- The main deck of a small quadcopter: clamps four arms from above, carries the electronics and reaches the tail.
- Datum: frame centre, tail toward +y.
- Boards: M2 squares of 20 and 25.5 mm, centred at (0, 0) and at (0, 41).
- Arm screws, M2, come from below at (±18, ±16.5) and must tighten without a tool above. So must a receiver holder's at (±10, 41).
- Standoffs on top, M2 from below: (±12.75, 22) and (±10.25, 61.3).
- Cable ties pass at (±13.75, 0), up to 7 mm wide.
- Standoffs 3.5 mm across rise past the front edge at (±12.75, −22).
- Receiver leads come up through the rear bay.
- Landing load: each arm pushes up with 55 N, 5 mm outboard of its screw.
- Outdoor use, low mass; 1,200 a year.

Two board patterns in two places make this mostly a hole pattern, which suits routed phenolic laminate.

The arms set the 2.5 mm thickness. At the front arm screws, the narrower pair, the lobe is about 10 mm wide, less a 3.2 mm hole: 55 × 5 / (6.8 × 2.5² / 6) = 39 MPa, against a required 100 MPa.

Those 3.2 mm holes, four at the arms and two at the receiver holder, take knurled press nuts from above. A screw from below pulls the nut's flange down onto the plate, so nothing has to be held on top. All other screw holes are 2.2 mm.

The front edge is a shallow V that passes the front standoffs with 0.4 mm to spare. Six openings behind the centre save mass, and those in the rear bay pass the receiver's leads. The tail has an open notch 7.4 mm wide. The outer rim is chamfered 0.25 mm on both faces.

The model, in FreeCAD:

```python
"""Middle plate."""

import math
import FreeCAD as App
import Part
from FreeCAD import Vector

PLATE_T = 2.5
EDGE_BREAK = 0.25
M2_CLEAR = 2.2
SMALL_PATTERN, LARGE_PATTERN = 20, 25.5  # standard M2 squares of flight controllers and video units
VIDEO_BAY_Y = 41
POST_X = 12.75
INNER_SCREW = (SMALL_PATTERN / 2, SMALL_PATTERN / 2)
BOARD_SCREW = (LARGE_PATTERN / 2, LARGE_PATTERN / 2)
OUTER_SCREW = (18, 16.5)
MIDDLE_POST = (POST_X, 22)
TAIL_POST = (10.25, 61.3)
HOLDER_SCREW = (10, VIDEO_BAY_Y)
NUT_HOLE = 3.2
WAIST = (15.8, 6.9, 1.5)
LOBE = [(23, 14.9, 2), (23.6, 17.2, 1.5), (20.5, 21.5, 1.5), (18.3, 22, 2)]
FORK = (0, 14.3, 4)
TIE_SLOT_X, TIE_SLOT_W, TIE_SLOT_L = 13.75, 1.7, 7.8
TAIL = [(15.5, 21.3, 1), (15.5, 32.6, 1.5), (12.5, 34.2, 1), (12.5, 36.7, 1), (15.3, 38.2, 1), (15.3, 43.6, 1), (12.5, 45.1, 1), (12.5, 47.6, 1),
        (15.5, 49.2, 1.5), (15.5, 55.8, 1.5), (14, 57.3, 1.5), (14, 62, 2), (13, 64.2, 2), (13, 68, 0.6), (8, 68, 0.6), (7, 66.2, 2), (3.7, 64, 1), (3.7, 60.7, 1.5)]
DIAMOND_WINDOW = [(0, 14.6, 2), (5.7, 17.4, 0.8), (0, 23.3, 0.8), (-5.7, 17.4, 0.8)]
BAY_WINDOWS = [(1.8, 14.5, 1), (5.2, 18.2, 0.8), (6.7, 16.6, 0.8), (6.4, 14.4, 2), (4.8, 11.6, 2), (6.2, 8.8, 1), (1.8, 6.6, 0.9)]  # y from the bay's centre
BAY_OPENING = [(3, 3, 2), (6.6, 5.2, 0.8)]  # one quarter, y from the bay's centre


def pair(*places):
    """Each place and its twin across the centre line."""
    return [(side * x, y) for x, y in places for side in (1, -1)]


def square(place, y0=0):
    """The four corners of a pattern about (0, y0)."""
    return pair((place[0], y0 - place[1]), (place[0], y0 + place[1]))


def across(corners):
    return [(-x, y, r) for x, y, r in reversed(corners)]


def ahead(corners):
    return [(x, -y, r) for x, y, r in reversed(corners)]


def moved(corners, dy):
    return [(x, y + dy, r) for x, y, r in corners]


def whole(half):
    return half + across([c for c in half if c[0]])


def quartered(quarter):
    return whole(ahead(quarter) + quarter)


def profile(corners):
    """A face of a polygon with a radius at each corner."""
    points, turns = [Vector(x, y, 0) for x, y, _ in corners], []
    for k, (point, (_, _, r)) in enumerate(zip(points, corners)):
        back, on = (points[k - 1] - point).normalize(), (points[(k + 1) % len(points)] - point).normalize()
        half = back.getAngle(on) / 2
        reach = r / math.tan(half)
        turns.append((point + back * reach, point + (back + on).normalize() * (r * (1 / math.sin(half) - 1)), point + on * reach))
    edges = []
    for k, turn in enumerate(turns):
        edges.append(Part.LineSegment(turns[k - 1][2], turn[0]).toShape())
        edges.append(Part.Arc(*turn).toShape())
    return Part.Face(Part.Wire(edges))


UP = Vector(0, 0, 1)
CLAMP = ahead([WAIST, *LOBE]) + [WAIST, *LOBE]
MIDDLE_OUTLINE = whole(ahead([FORK]) + CLAMP + TAIL)
BAY_PAIR = [moved(BAY_WINDOWS, VIDEO_BAY_Y), moved(ahead(BAY_WINDOWS), VIDEO_BAY_Y)]
MIDDLE_CUTOUTS = [DIAMOND_WINDOW, moved(quartered(BAY_OPENING[::-1]), VIDEO_BAY_Y), *BAY_PAIR, *map(across, BAY_PAIR)]
NUT_PLACES = square(OUTER_SCREW) + pair(HOLDER_SCREW)
BOARD_PLACES = [place for y in (0, VIDEO_BAY_Y) for corner in (INNER_SCREW, BOARD_SCREW) for place in square(corner, y)]
MIDDLE_HOLES = {M2_CLEAR: BOARD_PLACES + pair(MIDDLE_POST, TAIL_POST), NUT_HOLE: NUT_PLACES}


def tie_slots():
    r = TIE_SLOT_W / 2
    h = TIE_SLOT_L / 2 - r
    slots = []
    for x, y in pair((TIE_SLOT_X, 0)):
        slots.append(Part.Face(Part.Wire([
            Part.LineSegment(Vector(x + r, y - h, 0), Vector(x + r, y + h, 0)).toShape(),
            Part.Arc(Vector(x + r, y + h, 0), Vector(x, y + h + r, 0), Vector(x - r, y + h, 0)).toShape(),
            Part.LineSegment(Vector(x - r, y + h, 0), Vector(x - r, y - h, 0)).toShape(),
            Part.Arc(Vector(x - r, y - h, 0), Vector(x, y - h - r, 0), Vector(x + r, y - h, 0)).toShape(),
        ])))
    return slots


outline = MIDDLE_OUTLINE
thickness = PLATE_T
cutouts = MIDDLE_CUTOUTS
holes = MIDDLE_HOLES
slots = tie_slots()

plate = profile(outline).extrude(UP * thickness)
rims = [e for e in plate.Edges if abs(e.CenterOfMass.z - thickness / 2) > thickness / 4]
plate = plate.makeChamfer(EDGE_BREAK, rims)

tools = [profile(cutout).extrude(UP * thickness) for cutout in cutouts]
for d, places in holes.items():
    for x, y in places:
        tools.append(Part.makeCylinder(d / 2, thickness, Vector(x, y, 0)))
tools += [slot.extrude(UP * thickness) for slot in slots]
plate = plate.cut(tools)

result = plate
Part.show(result)
```
